A battery on a sliding tray is drawn out of the rear of a driverless cart. Many leads cross above it from one side to the other, and none may sag into its way. Design what carries them. Need: 150 a year.

Datum: x forward from the drive axle, heights from the floor.
- Two upright frame plates, inner faces 256 mm apart, with M4 threads at x = -281 and -152, height 285.
- Each plate has a window from x = -272 to -168, heights 268 to 362, through which leads pass to the switchgear outside.
- The battery with its straps reaches height 292, is 184 mm wide, and slides along x.
- Leads are 3 to 7 mm thick. They run in several directions, and must be tied down wherever they cross.
- The only load is the weight of the leads and the pull of their ties.

The leads run both along and across, so rails or clips would hold only some of them. A roof over most of the battery holds leads in any direction. It is a channel of 1.5 mm 5052, 255.5 mm wide and 201 mm long, laser-cut with two bends.

Its underside lies at height 297, which leaves almost 5 mm over the battery's straps. The cable ties pass under the sheet and take between 1 and 1.5 mm of that. Their heads must stay on top, or they could catch the straps. The 20 mm flanges point down. They reach the frame's threads, and the leads leave through the windows over a rounded bend instead of a cut edge.

A grid of 63 holes, 5 mm wide at 25 mm pitch, takes cable ties at any crossing. The fitter can then route a lead without drilling. All holes are deburred for the leads' sake, and so are the two cut ends, which the leads that run along x cross.

The flange holes are 5.5 mm for M4 screws, so the channel can settle along the plates and in height before it is tightened. Across them the holes give no play, and a channel of the gap's full 256 mm would jam if it were folded slightly over size. So its width is 255.5 ±0.25 mm, which leaves 0.25 to 0.75 mm in the gap. The screws then draw the flanges out to the plates, by 0.38 mm each at most. They pull 13 mm below the sheet, so its middle bows down by up to 0.38 / 13 x 256 / 4, or about 2 mm. With 1.5 mm for the ties, over 1 mm stays free above the straps. The holes would let the channel settle 0.75 mm lower, so the fitter holds it up while tightening the screws.

The part in OpenSCAD (millimetres):

```openscad
// Harness shelf. Roofs the battery's bay: every lead that crosses it lies on top, and is tied down through the holes.

$fn = 96;

CLEAR = 5.5;  // M5
FRAME_Y = 128;
SHEET = 1.5;
HARNESS_X = [-289, -88];
HARNESS_Z = 297;
HARNESS_FLANGE = 20;
HARNESS_SCREW_X = [-281, -152];
HARNESS_SCREW_Z = 285;
HARNESS_PLAY = 0.25;  // on each side, between the frame plates; width over the flanges ±0.25
TIE_HOLE = 5;
TIE_PITCH = 25;
TIE_HOLES = [7, 9];
EPS = 0.1;

y = FRAME_Y - HARNESS_PLAY;
top = HARNESS_Z + SHEET;
low = HARNESS_Z - HARNESS_FLANGE;
rear = HARNESS_X[0];
front = HARNESS_X[1];

// A block from low to top, y to each side, with its upper corners rounded.
module arch(y, low, top, r) {
    hull() {
        translate([-y, low]) square([2 * y, 1]);
        for (side = [-1, 1])
            translate([side * (y - r), top - r]) circle(r);
    }
}

// The section of a sheet with square bends.
module folded() {
    difference() {
        arch(y, low, top, 2 * SHEET);
        arch(y - SHEET, low - EPS, top - SHEET, SHEET);
    }
}

difference() {
    translate([rear, 0, 0])
        rotate([90, 0, 90])
            linear_extrude(front - rear) folded();

    // Screw holes, through both flanges
    for (x = HARNESS_SCREW_X)
        translate([x, 0, HARNESS_SCREW_Z])
            rotate([90, 0, 0])
                cylinder(d = CLEAR, h = 2 * (y + EPS), center = true);

    // Tie holes
    translate([(rear + front) / 2, 0, HARNESS_Z - EPS])
        for (i = [0 : TIE_HOLES[0] - 1], j = [0 : TIE_HOLES[1] - 1])
            translate([(i - (TIE_HOLES[0] - 1) / 2) * TIE_PITCH, (j - (TIE_HOLES[1] - 1) / 2) * TIE_PITCH, 0])
                cylinder(d = TIE_HOLE, h = SHEET + 2 * EPS);
}
```
